A worm wheel in a ceiling-mounted drive runs in grease, which must stay in the mesh and not drip. Design the cover that keeps it there and lets us add more from outside. It carries no load. 600 a year.

Datum: wheel axis z, mid-plane z = 0.
- Wheel: radius 54.7, z = ±6. Its hub, radius 49, turns against us above z = 6.
- Base plate at z = −17, with 3.9 mm holes at radius 62: 30, 115 and 205 degrees.
- Worm housing, z = ±17, outline (54, −79), (54, −29), (0, −29), (0, −35), (−51, −35), (−51, −50), (−34, −50), (−34, −79), hollowed to radius 55.5. Its 24 mm worm bore runs along x at y = −62.
- Two switches on the plate, 9 wide and 4 thick, run outward from radius 41.5 to 70.5 at 47.1 and 187.1 degrees.

The cover has to follow a stepped housing and two switches, and it carries nothing. Printed PA12 gives that shape without a tool, at 600 a year.

It is a ring with a 2 mm wall and an inside radius of 56, which clears the wheel's rim by 1.3 mm. The plate closes one side. On the other a lid reaches in to radius 50, 1 mm clear of the turning hub and 0.5 mm above the wheel's face.

The housing's outline is cut out of the ring with 0.2 mm of play, so the two close up against each other. Over the worm the 24 mm bore breaks through the housing's hollow up to z = 10.1. A lid that ended at z = 9 all round would leave a gap there, 25 mm long and up to 1.4 mm wide, and let grease out right at the mesh. So from x = −15 to 15 the lid rises to z = 11, out to radius 55.3, and meets the hollow above the bore with the same 0.2 mm of play. Notches with the same play at each side let the switches through.

Three 10 mm bosses stand over the plate's holes, with 2.7 mm pilots for tapping screws. A fourth boss at 95 degrees takes a threaded insert for a grease nipple, and a 2.5 mm cross hole leads from it to the wheel.

CAD program (FreeCAD, mm):

```python
"""Wheel case."""

import math
import FreeCAD as App
import Part
from FreeCAD import Vector


def polar(r, angle):
    return r * math.cos(math.radians(angle)), r * math.sin(math.radians(angle))


def circle_of(r, angles):
    return [polar(r, a) for a in angles]


DROOP = 26
TILT_DOWN = 90
TILT_UP = 30
WHEEL_TEETH = 70
CENTRES = 62
TOOTH_STEP = 360 / WHEEL_TEETH
MAGNET_ANGLE = 90
HOUSING_HALF, HOUSING_REAR, HOUSING_BACK, SCALLOP_R, WORM_ROOM = 17, 54, -79, 55.5, (24, -25)
HOUSING = [(-51, -35), (-51, HOUSING_BACK), (HOUSING_REAR, HOUSING_BACK), (HOUSING_REAR, -29)]  # around the case, from one end of the scallop to the other
WHEEL_CASE_R, WHEEL_CASE_WALL, WHEEL_CASE_LID, WHEEL_CASE_TOP, PRINT_PLAY = 58, 2, (50, 6.5), 9, 0.2
WHEEL_CASE = [(WHEEL_CASE_R - WHEEL_CASE_WALL, -HOUSING_HALF), (WHEEL_CASE_R, -HOUSING_HALF),
              (WHEEL_CASE_R, WHEEL_CASE_TOP - 1), (WHEEL_CASE_R - 1, WHEEL_CASE_TOP),
              (WHEEL_CASE_LID[0], WHEEL_CASE_TOP), WHEEL_CASE_LID,
              (WHEEL_CASE_R - WHEEL_CASE_WALL, WHEEL_CASE_LID[1])]
MESH_LID = (30, 11)  # width and top of the lid over the worm, whose bore opens the housing's hollow up to 10.1
EAR_R = 62
EAR_ANGLES = (30, 115, 205)
EAR_BOSS = (10, 13)
EAR_PILOT = (2.7, 11)
MESH_NIPPLE_ANGLE, MESH_NIPPLE_BOSS, NIPPLE_INSERT, MESH_GREASE_Z = 95, (11.5, 14), (7, 8), -1
MESH_NIPPLE = polar(EAR_R, MESH_NIPPLE_ANGLE)
TILT_WHEEL_ANGLE = 4.5 * TOOTH_STEP
GREASE_HOLE = 2.5
SWITCH_SIZE = (29, 9, 4)
SWITCH_PAST = 10  # a switch sees its magnet from 11 to 14 degrees away
SWITCH_ANGLES = [TILT_WHEEL_ANGLE + MAGNET_ANGLE + a for a in (TILT_DOWN - DROOP + SWITCH_PAST, -TILT_UP - DROOP - SWITCH_PAST)]


def turned(corners):
    points = [Vector(r, 0, z) for r, z in corners]
    return Part.Face(Part.makePolygon(points + points[:1])).revolve(Vector(0, 0, 0), Vector(0, 0, 1), 360)


def scallop_end(y, side):
    """Three points of the play's arc around an end of the scallop, from the straight side to the scallop."""
    x = side * math.sqrt(SCALLOP_R ** 2 - y ** 2)
    corner = Vector(x, y, 0)
    up = Vector(0, 1, 0)
    inward = Vector(-x / SCALLOP_R, -y / SCALLOP_R, 0)
    middle = up + inward
    middle.normalize()
    return [corner + d * PRINT_PLAY for d in (up, middle, inward)]


def housing_room():
    """The housing's outline with the play around it, over the housing's full width."""
    left = scallop_end(HOUSING[0][1], -1)
    right = scallop_end(HOUSING[-1][1], 1)
    (x1, y1), (x2, y2), (x3, y3), (x4, y4) = HOUSING
    p = PRINT_PLAY
    sides = Part.makePolygon([left[0], Vector(x1 - p, y1 + p, 0), Vector(x2 - p, y2 - p, 0),
                              Vector(x3 + p, y3 - p, 0), Vector(x4 + p, y4 + p, 0), right[0]])
    edges = sides.Edges + [
        Part.Arc(*right).toShape(),
        Part.Arc(right[2], Vector(0, -(SCALLOP_R - p), 0), left[2]).toShape(),
        Part.Arc(left[2], left[1], left[0]).toShape(),
    ]
    face = Part.Face(Part.Wire(edges))
    return face.translated(Vector(0, 0, -HOUSING_HALF)).extrude(Vector(0, 0, 2 * HOUSING_HALF))


ears = circle_of(EAR_R, EAR_ANGLES)

# the housing's outline trims it below
lid_height = MESH_LID[1] - WHEEL_CASE_TOP
lid_base = Vector(0, 0, WHEEL_CASE_TOP)
mesh_lid = Part.makeCylinder(SCALLOP_R, lid_height, lid_base)
mesh_lid = mesh_lid.cut(Part.makeCylinder(WHEEL_CASE_LID[0], lid_height, lid_base))
mesh_lid = mesh_lid.common(Part.makeBox(MESH_LID[0], WHEEL_CASE_R, lid_height,
                                        Vector(-MESH_LID[0] / 2, -WHEEL_CASE_R, WHEEL_CASE_TOP)))

bosses = [Part.makeCylinder(EAR_BOSS[0] / 2, EAR_BOSS[1], Vector(x, y, -HOUSING_HALF)) for x, y in ears]
bosses.append(Part.makeCylinder(MESH_NIPPLE_BOSS[0] / 2, MESH_NIPPLE_BOSS[1],
                                Vector(*MESH_NIPPLE, WHEEL_CASE_TOP - MESH_NIPPLE_BOSS[1])))
part = turned(WHEEL_CASE).multiFuse([mesh_lid] + bosses).removeSplitter()

part = part.cut(housing_room())
part = part.cut(Part.makeCylinder(WORM_ROOM[0] / 2, 2 * HOUSING_REAR,
                                  Vector(-HOUSING_REAR, -CENTRES, 0), Vector(1, 0, 0)))

for angle in SWITCH_ANGLES:
    width = SWITCH_SIZE[1] + 2 * PRINT_PLAY
    switch = Part.makeBox(SWITCH_SIZE[0], width, SWITCH_SIZE[2] + PRINT_PLAY,
                          Vector(WHEEL_CASE_R - SWITCH_SIZE[0] / 2, -width / 2, -HOUSING_HALF))
    part = part.cut(switch.rotated(Vector(0, 0, 0), Vector(0, 0, 1), angle))

for x, y in ears:
    part = part.cut(Part.makeCylinder(EAR_PILOT[0] / 2, EAR_PILOT[1], Vector(x, y, -HOUSING_HALF)))

part = part.cut(Part.makeCylinder(NIPPLE_INSERT[0] / 2, MESH_NIPPLE_BOSS[1] - WHEEL_CASE_WALL,
                                  Vector(*MESH_NIPPLE, WHEEL_CASE_TOP), Vector(0, 0, -1)))
part = part.cut(Part.makeCylinder(GREASE_HOLE / 2, MESH_NIPPLE_BOSS[0],
                                  Vector(*MESH_NIPPLE, MESH_GREASE_Z),
                                  Vector(-MESH_NIPPLE[0], -MESH_NIPPLE[1], 0)))

result = part.removeSplitter()
Part.show(result)
```
